Wanted: a pusher propeller for the starboard motor of a 51 g toy seaplane.
- It turns anticlockwise seen from behind and pushes toward the motor.
- The motor gives 1.5 mN·m at about 33,000 rpm and runs free at 46,000. A jam brings 4 mN·m.
- About 0.3 N of thrust is needed at rest; flying speed is 6 to 7 m/s.
- The shaft is plain, 1.0 mm across, and stands 5 mm out of the motor's face. A bush round it stands out 0.5 mm and must not be rubbed.
- Abreast of the propeller, the nearest foam is 31 mm from the shaft's axis.
- It is pressed on by hand tool, comes off for replacement, and will hit floors and fingers.
- 50,000 a year.

A diameter of 55 mm leaves about 3 mm to the foam. The pitch is 30 mm: at 33,000 rpm that is 16.5 m/s, well above flying speed. Near the hub the blade angle is capped at 32°.

Polypropylene, injection moulded in a mould of two halves with a pin for the bore, bends where a stiffer plastic would snap. One blade weighs about 0.12 g and pulls with some 20 N at working speed. That is about 5 MPa at the hub, and 10 running free, against a strength near 30.

The blades are 6.9 mm wide at their widest and 0.8 thick at the tip, with blunt edges for fingers. Three flats in the bore, set for 0.92 mm, each give 0.04 to the shaft. They must hold 8 N at its surface in a jam, which needs a test. The bore is blind and 4.1 mm deep: the shaft's end takes the thrust, and the hub stays 0.4 mm off the bush.

The model, in build123d:

```python
"""Starboard propeller. Z runs aft along the shaft from the middle of the blades; the motor's face is at z = MOTOR_Y."""

import math
from build123d import *

MOTOR_E = 5
MOTOR_Y = -5.4
PROP_D, PROP_PITCH, PROP_STEEPEST = 55, 30, 32
BLADE_ROWS = [  # radius, chord (the rounded edges stop about 4% short of it), thickness
    (1.2, 2.6, 1.5), (4, 3.8, 1.4), (9, 6.6, 1.2), (15, 7.2, 1), (21, 6.2, 0.9), (25.5, 4.6, 0.8), (27, 3.8, 0.8), (PROP_D / 2, 2.8, 0.8)]
PROP_HUB_D, PROP_HUB_FRONT, PROP_HUB_BACK = 4, -4.5, 2.4
PROP_BORE, PROP_FLATS = 1.1, 0.92  # three flats are crushed 0.04 each by the 1 mm shaft
PROP_BORE_L = MOTOR_Y + MOTOR_E - PROP_HUB_FRONT  # the thrust goes from its floor into the end of the shaft
STARBOARD, PORT = SIDES = (-1, 1)
ON_FLOOR = (Align.CENTER, Align.CENTER, Align.MIN)


def faired(rows, count):
    """So many rows on smooth curves that pass through the given ones and never overshoot them."""
    steps = [math.hypot(b[0] - a[0], max(abs(v - u) for u, v in zip(a[1:], b[1:]))) ** 0.6 for a, b in zip(rows, rows[1:])]
    rates = [[(v - u) / h for u, v in zip(a, b)] for a, b, h in zip(rows, rows[1:], steps)]
    inner = [[2 * p * q / (p + q) if p * q > 0 else 0 for p, q in zip(a, b)] for a, b in zip(rates, rates[1:])]
    slopes, out = [rates[0], *inner, rates[-1]], []
    for i in range(count):
        s, k = i * sum(steps) / (count - 1), 0
        while k < len(steps) - 1 and s > steps[k]:
            s, k = s - steps[k], k + 1
        t, h = s / steps[k], steps[k]
        out.append([(1 + 2 * t) * (1 - t) ** 2 * a + t * (1 - t) ** 2 * h * p + t * t * (3 - 2 * t) * b + t * t * (t - 1) * h * q
                    for a, b, p, q in zip(rows[k], rows[k + 1], slopes[k], slopes[k + 1])])
    return out


def outline(plane, *curves):
    """A sketch on the plane: two points are a line, more are a Bezier curve."""
    placed = [[plane.from_local_coords(p) for p in curve] for curve in curves]
    return Face(Wire([Edge.make_line(*c) if len(c) == 2 else Edge.make_bezier(*c) for c in placed]))


def blade_angle(radius):
    return min(PROP_STEEPEST, math.degrees(math.atan(PROP_PITCH / (2 * math.pi * radius))))


def blade_section(radius, chord, thick, hand):
    """Cambered toward the motor, blunt at both edges."""
    plane = Plane(Pos(radius, 0, 0) * Rot(hand * blade_angle(radius), 0, 0) * Plane.YZ.location)
    face, back, crest = 0.4 * thick, -0.6 * thick, -0.1 * hand * chord
    halves = [[(crest, face), (0.8 * end, face), (1.13 * end, 1.2 * face), (1.13 * end, 0.8 * back), (0.8 * end, back), (crest, back)]
              for end in (chord / 2, -chord / 2)]
    return outline(plane, halves[0], halves[1][::-1])


hand = STARBOARD

hub = PROP_HUB_D / 2
with BuildPart() as prop:
    blade = loft([blade_section(*row, hand) for row in faired(BLADE_ROWS, 16)])
    add(blade.rotate(Axis.Z, 180))
    with BuildSketch(Plane.XZ):
        with BuildLine():
            Polyline((hub, 1.3), (hub, -1.3), (hub - 0.5, PROP_HUB_FRONT), (0, PROP_HUB_FRONT), (0, PROP_HUB_BACK), (hub - 1.1, PROP_HUB_BACK))
            TangentArc((hub, 1.3), (hub - 1.1, PROP_HUB_BACK), tangent=(0, 1))
        make_face()
    revolve(axis=Axis.Z)
    with BuildSketch(Plane.XY.offset(PROP_HUB_FRONT)):
        Circle(PROP_BORE / 2)
        RegularPolygon(PROP_FLATS / 2, 3, major_radius=False, mode=Mode.INTERSECT)
    extrude(amount=PROP_BORE_L, mode=Mode.SUBTRACT)
    with Locations((0, 0, PROP_HUB_FRONT)):  # lead-in
        Cone(PROP_BORE / 2 + 0.25, PROP_FLATS / 2 - 0.05, 0.4, align=ON_FLOOR, mode=Mode.SUBTRACT)

result = prop.part
```
